Design the body of a laboratory stand clamp. It joins an upright round column, 25 to 36 mm, to a level round arm, 5 to 21 mm.

Datum: the common level axis of two opposed M8 screws, square to both rods. One presses the column inwards, the other the arm. Tips are flat, 6.8 mm across. Each screw stands 40.5 mm out of a handle hub of 30 mm outside and 24 mm bore, 35 mm deep. The hub must not land before the thinnest rod is gripped.

The column enters from the side. The arm is laid in from above, perhaps dry, and must not lift out once tight. Rod axes at most 50 mm apart.

Each screw thrusts 3.4 kN. The arm brings 15 N m of tipping about the datum. Wiped with water or ethanol indoors. Under 350 g; low cost; 10,000 a year.

Two jaws sit back to back on the screw axis, so each thrust is held within its own jaw. I gravity die cast the body in A356, treated to T6: the sections are too thick for pressure die casting, and both seats come out without milling.

The column lies in a 100 degree V, 62 mm long to resist tipping. A tapering bridge, 36 mm deep, carries the thrust round to a lug 15.5 mm thick.

The arm slot has an overhanging upper flank at 65 degrees, which holds the arm down, and a lower one at 36 degrees, which a dry arm climbs up to a friction of 0.5. Its floor, 6 mm below the axis, keeps a 5 mm arm in front of the tip. A keel reaching 28 mm down stiffens the body there.

A 22 mm collar carries the arm thread into the hub's bore. Outer faces are drafted 2 to 2.5 degrees; the seats stay straight.

The part in build123d (millimetres):

```python
"""Body."""

from math import asin, atan2, cos, hypot, radians, sin, tan
from build123d import *

THREAD = 8
COUNTERSINK = 9
CAST_DRAFT, PLATE_DRAFT, CAST_EDGE, CAST_CORNER = 2.5, 2, 1, 2
V_HALF_ANGLE, V_FLANK, V_LENGTH, V_ROOT, V_WALL = 50, 23.5, 62, 2.5, 6
LUG_D, LUG_OUTER, LUG_INNER, LUG_CORNER = 31, -68, -52.5, 11
BRIDGE_END, BRIDGE_INNER, BRIDGE_BACK, BRIDGE_EDGE, BRIDGE_CORNER, BRIDGE_BLEND = 3.5, 19, 55, 6, 16, 4
BARREL_D, BARREL_END, BARREL_BLEND, COLLAR_D = 31, 51.5, 3, 22
COLLAR_END = 63
KEEL_DEPTH, KEEL_EDGE = 28, 5  # the barrel's underside runs out to a keel, which carries the arm screw's force past the slot
SLOT_APEX_X, SLOT_APEX_Z, UPPER_FLANK, LOWER_FLANK = 6.3, -0.5, 65, 36  # the flanks in degrees from the screw's axis
SLOT_FLOOR = -6  # keeps the thinnest arm up in front of the screw's tip
SLOT_WALL, SLOT_CORNER, SLOT_EDGE = 38, 6, 1.5
SLOT_ROOT = 2.4  # under the radius of the thinnest arm
SLOT_FOOT = SLOT_APEX_X + (SLOT_APEX_Z - SLOT_FLOOR) / tan(radians(LOWER_FLANK))
FAR = 100  # beyond any piece


def teardrop(d, length, tip):
    """A circle about the origin, drawn out along x to a blunt tip."""
    lean = asin(d / 2 / hypot(length, tip / 2)) - atan2(tip / 2, length)
    x, y = d / 2 * sin(lean), d / 2 * cos(lean)
    with BuildSketch() as outline:
        with BuildLine():
            Polyline((x, -y), (length, -tip / 2), (length, tip / 2), (x, y))
            ThreePointArc((x, y), (-d / 2, 0), (x, -y))
        make_face()
    return outline.sketch


def on_flank(along, behind=0, side=1):
    """A point so far along a flank of the column V, and so far behind its face."""
    a = radians(V_HALF_ANGLE)
    return behind * sin(a) - along * cos(a), side * (behind * cos(a) + along * sin(a))


def upright_edge(part, x, y):
    return part.edges().filter_by(lambda e: abs((e % 0.5).Z) > 0.9).sort_by_distance((x, y, 0))[0]


def v_plate():
    """The plate that carries the column V, with the V still filled."""
    back = (V_WALL / sin(radians(V_HALF_ANGLE)), 0)
    lips, tips = [[on_flank(V_FLANK, behind, side) for side in (-1, 1)] for behind in (-V_WALL, V_WALL)]
    with BuildPart() as plate:
        with BuildSketch():
            Polygon(lips[0], tips[0], back, tips[1], lips[1], align=None)
        extrude(amount=V_LENGTH / 2)
        draft(plate.faces().filter_by(Axis.Z, reverse=True), Plane.XY, PLATE_DRAFT)
        fillet(upright_edge(plate, *back), V_ROOT + V_WALL)
        fillet([upright_edge(plate, *tip) for tip in tips], CAST_CORNER)
        mirror(about=Plane.XY)
    return plate.part


def bridge_and_lug():
    """Bridge and lug, blended into the V plate, with stock on their inner faces."""
    plate, stock_x, stock_y = v_plate(), LUG_INNER + LUG_CORNER, BRIDGE_INNER - V_WALL
    with BuildPart() as bridge:
        with BuildSketch():
            Polygon((LUG_OUTER, -LUG_D), (stock_x, -LUG_D), (stock_x, stock_y), (-stock_y, stock_y), (0, 0),
                    (BRIDGE_END, 0), (BRIDGE_END, BRIDGE_BACK), (LUG_OUTER, BRIDGE_BACK), align=None)
        extrude(amount=LUG_D)
        draft(bridge.faces().filter_by(Axis.Z, reverse=True), Plane.XY, CAST_DRAFT)
        fillet([upright_edge(bridge, x, BRIDGE_BACK) for x in (LUG_OUTER, BRIDGE_END)], CAST_CORNER)
        mirror(about=Plane.XY)
        with BuildSketch(Plane.YZ):
            add(teardrop(LUG_D, BRIDGE_BACK + CAST_EDGE, BRIDGE_EDGE))
        extrude(amount=FAR, both=True, mode=Mode.INTERSECT)
        slopes = bridge.faces().filter_by(GeomType.PLANE).filter_by(lambda f: abs(f.normal_at().Z) > 0.9)
        fillet(slopes.edges().filter_by(lambda e: e.center().Y > BRIDGE_INNER), CAST_EDGE)
        add(plate)
        fillet(bridge.edges(Select.NEW).filter_by(lambda e: e.center().X > CAST_EDGE - BRIDGE_INNER), BRIDGE_BLEND)
    return bridge.part


def barrel_half(section, way):
    """Barrel and collar above the parting (way 1) or below it (way -1)."""
    collar = Circle(COLLAR_D / 2)
    with BuildPart() as half:
        for shape, end in ((section, BARREL_END), (collar, COLLAR_END)):
            with BuildSketch(Plane((end, 0, 0), x_dir=(0, 0, way), z_dir=(1, 0, 0))):
                add(shape)
                split(bisect_by=Plane.YZ)
            extrude(amount=-end - V_FLANK)
        draft(half.faces().filter_by(Axis.X).sort_by(Axis.X)[-2:], Plane((0, 0, 0), z_dir=(0, 0, way)), CAST_DRAFT)
        fillet(half.edges().filter_by(lambda e: e.center().X > SLOT_WALL and abs(e.center().Z) > CAST_EDGE), CAST_EDGE)
    return half.part


def barrel_and_collar():
    """The barrel with its keel and collar, blended into the V plate."""
    with BuildSketch() as keeled:
        add(teardrop(BARREL_D, KEEL_DEPTH, KEEL_EDGE))
        fillet(keeled.vertices().group_by(Axis.X)[-1], CAST_CORNER)
    plate, halves = v_plate(), [barrel_half(Circle(BARREL_D / 2), 1), barrel_half(keeled.sketch, -1)]
    with BuildPart() as barrel:
        add(halves)
        with BuildSketch(Plane.XY.offset(-FAR / 2)):
            with Locations((V_WALL / 2, 0)):
                Polygon(on_flank(FAR, side=-1), (0, 0), on_flank(FAR), align=None)
        extrude(amount=FAR, mode=Mode.SUBTRACT)
        add(plate)
        fillet(barrel.edges(Select.NEW), BARREL_BLEND)
    return barrel.part


def column_jaw():
    """The room for the column: a straight V, and the drafted inner faces of bridge and lug."""
    corner, mouth = on_flank(BRIDGE_INNER / sin(radians(V_HALF_ANGLE))), on_flank(2 * V_FLANK, side=-1)
    with BuildPart() as jaw:
        with BuildSketch():
            Polygon((LUG_INNER, mouth[1]), mouth, (0, 0), corner, (LUG_INNER, BRIDGE_INNER), align=None)
        extrude(amount=V_LENGTH / 2 + CAST_EDGE)
        draft([jaw.faces().sort_by(Axis.X)[0], jaw.faces().sort_by(Axis.Y)[-1]], Plane.XY, -CAST_DRAFT)
        for at, radius in (((LUG_INNER, BRIDGE_INNER), LUG_CORNER), (corner, BRIDGE_CORNER), ((0, 0), V_ROOT)):
            fillet(upright_edge(jaw, *at), radius)
        mirror(about=Plane.XY)
    return jaw.part


def arm_slot():
    """The room for the arm: the overhanging upper flank, the lower flank, the floor, and the wall that carries the screw."""
    top = SLOT_APEX_X + (BARREL_D - SLOT_APEX_Z) / tan(radians(UPPER_FLANK))
    with BuildPart() as slot:
        with BuildSketch(Plane.XZ) as side:
            Polygon((top, BARREL_D), (SLOT_APEX_X, SLOT_APEX_Z), (SLOT_FOOT, SLOT_FLOOR), (SLOT_WALL, SLOT_FLOOR), (SLOT_WALL, BARREL_D), align=None)
            fillet(side.vertices().group_by(Axis.Y)[0], SLOT_CORNER)
            fillet(side.vertices().sort_by(Axis.X)[0], SLOT_ROOT)
        extrude(amount=BARREL_D, both=True)
    return slot.part


def body_casting():
    """The body before its threads are cut."""
    bridge, barrel, jaw, slot = bridge_and_lug(), barrel_and_collar(), column_jaw(), arm_slot()
    with BuildPart() as casting:
        add(bridge)
        add(barrel)
        fillet(upright_edge(casting, BRIDGE_END, BARREL_D / 2), BARREL_BLEND)
        add(jaw, mode=Mode.SUBTRACT)
        levels = casting.edges().group_by(Axis.Z)
        fillet(casting.edges(Select.NEW) + levels[0] + levels[-1], CAST_EDGE)
        add(slot, mode=Mode.SUBTRACT)
        fillet(casting.edges(Select.NEW), SLOT_EDGE)
    return casting.part


casting = body_casting()
with BuildPart() as body:
    add(casting)
    for mouth, way, depth in ((LUG_OUTER, -1, LUG_INNER - LUG_OUTER), (COLLAR_END, 1, COLLAR_END - SLOT_WALL)):
        with Locations(Plane((mouth, 0, 0), z_dir=(way, 0, 0))):
            CounterSinkHole(THREAD / 2, COUNTERSINK / 2, depth + SLOT_CORNER, 90)

result = body.part
```
